Each levelling screw of a surveying instrument comes up inside a bore in the levelling base, and something must close that bore against rain and grit. The bore's mouth in the aluminium top face is 12 mm in diameter and 4.5 mm deep; below it the bore narrows to 11.3 mm. On the screw's end sits a washer of 9 mm; with its screw head it rises to 7 mm above the face at the end of travel, and it turns. Toward the middle of the instrument a neighbour stands 8.5 mm from the bore's axis up to 8 mm above the face, then leans in to 2 mm from the axis at 13 mm. There is no load but knocks from hands and the carrying case. With three to an instrument, 900 are needed a year.

A closed cap that stays put without a fastener is enough here. I turn it from 6061-T6 bar and anodise it.

The plug is 12.04 mm in diameter, 0.04 mm over its bore, and grips over 3.7 mm of the 4.5 mm depth. A small lead at its end starts it straight. Above the face the cap widens to 13.6 mm, which gives a shoulder that stops it at the right depth and covers the joint. So that the shoulder lands first, the plug is 4.2 mm long and ends 0.3 mm above the ledge. A plug of 4.5 mm would have nothing to spare in a mouth 4.5 mm deep: its end, 11.44 mm wide, could land on the ledge round the 11.3 mm bore and hold the shoulder off the face. Of the 4.2 mm, the lead takes 0.5 mm and the grip 3.7 mm.

The inside is 10 mm wide, 0.5 mm clear of the washer all round. The roof is 1 mm thick with its underside 8 mm above the face, so the screw's head stops 1 mm short of it. The top ends at 9 mm, and its edge is rounded by 1.5 mm, which leaves more room to the leaning neighbour.

CAD program (CadQuery, mm):

```python
"""Footscrew cap. The z axis is the bore's, and the levelling base's top face lies at z = 55."""

import cadquery as cq

TRIBRACH_TOP = 55
NUT_D = 12
FOOT_CAP_TOP = 64
FOOT_CAP_ROOF = 1
FOOT_CAP_SEAT_DEPTH = 4.5

# The plug ends 0.3 above the ledge in its bore, so that the shoulder lands first
r, low, roof = NUT_D / 2 + 0.02, TRIBRACH_TOP - FOOT_CAP_SEAT_DEPTH + 0.3, FOOT_CAP_TOP - FOOT_CAP_ROOF
cap = (
    cq.Workplane("XZ")
    .moveTo(5, low)
    .lineTo(r - 0.3, low)
    .lineTo(r, low + 0.5)
    .lineTo(r, TRIBRACH_TOP)
    .lineTo(6.8, TRIBRACH_TOP)
    .lineTo(6.8, FOOT_CAP_TOP - 1.5)
    .tangentArcPoint((-1.5, 1.5))
    .lineTo(0, FOOT_CAP_TOP)
    .lineTo(0, roof)
    .lineTo(5, roof)
    .close()
    .revolve(360, (0, 0, 0), (0, 1, 0))
)

result = cap
```
